Each tail rotor blade needs a holder that turns about the blade's own axis to change pitch. All distances run outward from the rotor shaft's centre.

The holder turns on an 8 mm stub. A 688 bearing (8 × 16 × 5) sits from 8.5 to 13.5. A thrust bearing, 16 mm across, takes the outward pull from 20.5 to 25.5, and a second 688 sits from 26 to 31. A screw head and washer hold the stack and reach to 37. The blade's root is 16.2 mm thick over its bush, rounded to an 11 mm radius, and swings on an M4 bolt at 49. The pitch link's ball, on an 8 mm long sleeve, stands 14 mm from the blade axis at 17, held by an M3 screw.

The blade pulls 0.8 kN, 1.3 kN with its holder, at 6,120 rpm. We need 200 a year.

Nearly everything here is round about the blade axis, so the grip is turned to 22 mm, bored from both ends, and only then milled. 7075 keeps it light, which matters because it pulls on its own bearing.

- A 7 mm web between the bearing seats takes the thrust. The M3 thread for the link's ball goes into this web, where the metal is thickest. A flat 10 mm from the axis puts the ball at 14.
- The fork starts at 37, level with the end of the screw head, and leaves 1 mm to the blade's rounded root, so the blade can fold.
- The slot is 16.3 mm wide, slightly more than the 16 mm bore, so its cheeks are flat. Outside flats leave each cheek 1.85 mm thick. The bolt presses on them with 400 / (4 × 1.85) = 54 MPa.

It is anodised.

CAD program (build123d, mm):

```python
"""Tail grip."""

import math
from build123d import *

X, Y, Z = Vector(1, 0, 0), Vector(0, 1, 0), Vector(0, 0, 1)
SIDES = (1, -1)


def sin(degrees):
    return math.sin(math.radians(degrees))


def cos(degrees):
    return math.cos(math.radians(degrees))


BEARING = {"688": (8, 16, 5), "6800": (10, 19, 5), "6801": (12, 21, 5), "6000": (10, 26, 8), "6001": (12, 28, 8),
           "6002": (15, 32, 9), "6807": (35, 47, 7)}  # bore, outside, width
SEAT = {size: outside - 0.015 for size, (_, outside, _) in BEARING.items()}  # N7, for a pressed ring
TAIL_GRIP_D = 22
TAIL_GRIP_START = 8.5
TAIL_GRIP_SEAT = 20.5
TAIL_FORK = 37
TAIL_GRIP_END = 56
TAIL_GAP = 16.3
TAIL_BOLT, TAIL_HOLE, TAIL_FLAT, TAIL_BALL_U = 49, 4.1, 10, 17


def rounded(points, radii, closed):
    """A wire through points, each corner rounded by its radius."""
    edges, corners = [], []
    for k, (p, r) in enumerate(zip(points, radii)):
        if not r or not closed and k in (0, len(points) - 1):
            corners.append((p, None, p))
            continue
        a, b = (points[k - 1] - p).normalized(), (points[(k + 1) % len(points)] - p).normalized()
        half = a.get_angle(b) / 2
        reach = r * cos(half) / sin(half)
        corners.append((p + a * reach, p + (a + b).normalized() * (r / sin(half) - r), p + b * reach))
    for k, (start, middle, end) in enumerate(corners):
        if middle is not None:
            edges.append(Edge.make_three_point_arc(start, middle, end))
        if (closed or k < len(corners) - 1) and (corners[(k + 1) % len(corners)][0] - end).length > 1e-6:
            edges.append(Edge.make_line(end, corners[(k + 1) % len(corners)][0]))
    return Wire(edges)


def outline(corners, radius=0, plane=Plane.XY):
    """A face from corners (x, y) or (x, y, own radius); it looks along the plane's normal."""
    if sum(a[0] * b[1] - b[0] * a[1] for a, b in zip(corners, [*corners[1:], corners[0]])) < 0:
        corners = corners[::-1]
    return plane * Face(rounded([Vector(c[0], c[1]) for c in corners], [c[2] if len(c) > 2 else radius for c in corners], True))


def edged(profile):
    """A lathe profile of (diameter, z) or (diameter, z, chamfer), with the chamfers drawn out. It starts and ends on a face."""
    points = []
    for k, (d, z, *chamfered) in enumerate(profile):
        if not chamfered:
            points.append((d, z))
            continue
        c = chamfered[0]  # negative in a bore
        for other in (k - 1, k + 1):
            if 0 <= other < len(profile):
                way = Vector((profile[other][0] - d) / 2, profile[other][1] - z).normalized() * abs(c)
                points.append((d + 2 * way.X, z + way.Y))
            else:
                points.append((d - 2 * c, z))
    return points


def turning(outside, inside=None):
    """Half the section of a turned piece, to revolve about z."""
    outer = edged(outside)
    inner = edged(inside) if inside else [(0, outer[0][1]), (0, outer[-1][1])]
    points = [(d / 2, z) for d, z in outer + inner[::-1]]
    return outline([p for p, q in zip(points, points[1:] + points[:1]) if p != q], plane=Plane.XZ)


def block(xs, ys, zs, mode=Mode.ADD):
    add(Solid.make_box(abs(xs[1] - xs[0]), abs(ys[1] - ys[0]), abs(zs[1] - zs[0]), Plane((min(xs), min(ys), min(zs)))), mode=mode)


def drill(d, depth, points, way=Z):
    """Holes from points on a face that looks along way."""
    add([Solid.make_cylinder(d / 2, depth, Plane(Vector(p), z_dir=-way)) for p in points], mode=Mode.SUBTRACT)


def grip_profile(outside, thrust_seat, inboard, outboard, web):
    """A grip as turned: a seat for the inboard bearing, a web, and the long seat of thrust and outboard bearing."""
    small, large, width = SEAT[inboard], SEAT[outboard], BEARING[inboard][2]
    start, end = outside[0][1], outside[-1][1]
    return (outside,
            [(small, start, -0.3), (small, start + width), (web, start + width), (web, thrust_seat), (large, thrust_seat), (large, end, -0.3)])


TAIL_GRIP = grip_profile([(TAIL_GRIP_D, TAIL_GRIP_START, 1), (TAIL_GRIP_D, TAIL_GRIP_END, 0.5)], TAIL_GRIP_SEAT, "688", "688", 11.5)

r = TAIL_GRIP_D / 2
with BuildPart() as grip:
    revolve(turning(*TAIL_GRIP), Axis.Z)
    block((-TAIL_GAP / 2, TAIL_GAP / 2), (-r, r), (TAIL_FORK, TAIL_GRIP_END), Mode.SUBTRACT)
    for s in SIDES:
        block((s * TAIL_FLAT, s * r), (-r, r), (TAIL_BOLT - 5, TAIL_GRIP_END), Mode.SUBTRACT)
    block((-r, r), (TAIL_FLAT, r), (TAIL_GRIP_START, TAIL_BALL_U + 7), Mode.SUBTRACT)
    drill(TAIL_HOLE, TAIL_GRIP_D, [(r, 0, TAIL_BOLT)], X)
    drill(3, TAIL_FLAT, [(0, TAIL_FLAT, TAIL_BALL_U)], Y)

result = grip.part
```
